I need the rear plate of a small ratchet clutch worn on the calf. Datum: the drum's axis, x right and y up, seen from behind. It holds one flanged ball bearing at (0, 0) for the drum and one at (-26, -11) for the pawl. Both are 14 mm across, and 2.5 mm of each ring lies beyond its 16 mm flange, which bears on the plate's inner face.

Three M2.5 screws at (-14, 27), (-24.5, 27) and (-24.5, 18.5) fix it to a spacer block. A 2.02 mm stop pin passes through it at (-24, 4.7), and a 5 × 3 mm tenon, its corners rounded to 1.2 mm, at (-26, -25). When the clutch locks at its rating, the pawl's bearing pushes with 490 N and the drum's with about 390 N. The timing pins, 13.5 mm or more from the drum's axis, should stay within reach of a key. Twenty a year.

What matters most is the distance between the two bearings, since it sets how the pawl meets the teeth. Both 14 mm seats are therefore reamed in one set-up on the mill.

The plate is 2.5 mm thick, exactly the part of the ring beyond the flange. The chamfers at its two ends leave 1.9 mm of seat, which at 490 N sees 490 / (14 × 1.9) = 18 MPa, little for 7075 aluminium, which I choose for its low mass on a leg.

The outline is a belt round the points that need metal, hollowed between them. It leaves 3 mm round the drum's bearing and 2.3 mm round the pawl's. At 10 mm from the drum's axis it ends short of the timing pins, so they can be reached.

The screws have 2.7 mm holes, the stop pin a 2.05 mm sliding fit, and the tenon a slot with 0.1 mm of play. The bearings' mouths are chamfered by 0.3 mm.

The model, in FreeCAD:

```python
"""Outer plate."""

import math
import FreeCAD as App
import Part
from FreeCAD import Vector

LEAD_IN = 0.3  # chamfer at the mouth of every seat
PLATE_T = 2.5
PAWL_AT = (-26, -11)
HOLDER_AT = (-26, -25)
POSTS = [(-14, 27), (-24.5, 27), (-24.5, 18.5)]
POST_R = 3.7
STOP_AT = (-24, 4.7)
POST_CLEAR = 2.7
DOWEL_SLIP = 2.05
POST_BELT = [(*POSTS[0], POST_R), (-19.25, 33.2, -3.5), (*POSTS[1], POST_R), (-31.5, 22.75, -3.8), (*POSTS[2], POST_R)]
PLATE_BELT = [(-31, 12.5, -4), (-26.5, 4.5, 4.5), (-37, 1.5, -5.5), (*PAWL_AT, 9.3), (-39.5, -21.5, -6.5), (*HOLDER_AT, 6.5), (-9.5, -16.5, -7), (0, 0, 10), (-6, 17, -6)]
F687 = (7, 14, 3.5, 16, 1)
TENON = (5, 3)
TENON_R = 1.2
TENON_PLAY = 0.1


def belt(circles):
    """The face inside a belt that runs anticlockwise round circles (x, y, radius); a negative radius presses it in."""
    def touch(circle, heading):
        x, y, r = circle
        return Vector(x + r * math.sin(heading), y - r * math.cos(heading), 0)

    runs = []
    for c0, c1 in zip(circles, circles[1:] + circles[:1]):
        (x0, y0, r0), (x1, y1, r1) = c0, c1
        heading = math.atan2(y1 - y0, x1 - x0) - math.asin((r1 - r0) / math.hypot(x1 - x0, y1 - y0))
        runs.append((c0, c1, heading))
    edges = []
    for (c0, c1, heading), (_, _, following) in zip(runs, runs[1:] + runs[:1]):
        # the belt turns left round a positive radius, right round a negative one
        if c1[2] > 0:
            turn = (following - heading) % (2 * math.pi)
        else:
            turn = -((heading - following) % (2 * math.pi))
        start, end = touch(c0, heading), touch(c1, heading)
        edges.append(Part.LineSegment(start, end).toShape())
        edges.append(Part.Arc(end, touch(c1, heading + turn / 2), touch(c1, following)).toShape())
    return Part.Face(Part.Wire(edges))


def mouths(part, d):
    """The edges at both ends of the bores of that diameter."""
    return [edge for edge in part.Edges if isinstance(edge.Curve, Part.Circle) and edge.isClosed() and abs(2 * edge.Curve.Radius - d) < 1e-6]


def outer_plate_outline():
    return belt(POST_BELT + PLATE_BELT)


def rounded_box(size, radius, at=(0, 0)):
    x, y = at
    dx, dy = size[0] / 2 - radius, size[1] / 2 - radius
    return belt([(x - dx, y - dy, radius), (x + dx, y - dy, radius), (x + dx, y + dy, radius), (x - dx, y + dy, radius)])


def mortise_outline():
    return rounded_box([size + TENON_PLAY for size in TENON], TENON_R, HOLDER_AT)


def hole(at, d):
    return Part.makeCylinder(d / 2, PLATE_T + 2, Vector(*at, -1))


plate = outer_plate_outline().extrude(Vector(0, 0, PLATE_T))
for at in [(0, 0), PAWL_AT]:
    plate = plate.cut(hole(at, F687[1]))
plate = plate.makeChamfer(LEAD_IN, mouths(plate, F687[1]))
plate = plate.cut(hole(STOP_AT, DOWEL_SLIP))
for at in POSTS:
    plate = plate.cut(hole(at, POST_CLEAR))
plate = plate.cut(mortise_outline().extrude(Vector(0, 0, PLATE_T)))

result = plate
Part.show(result)
```
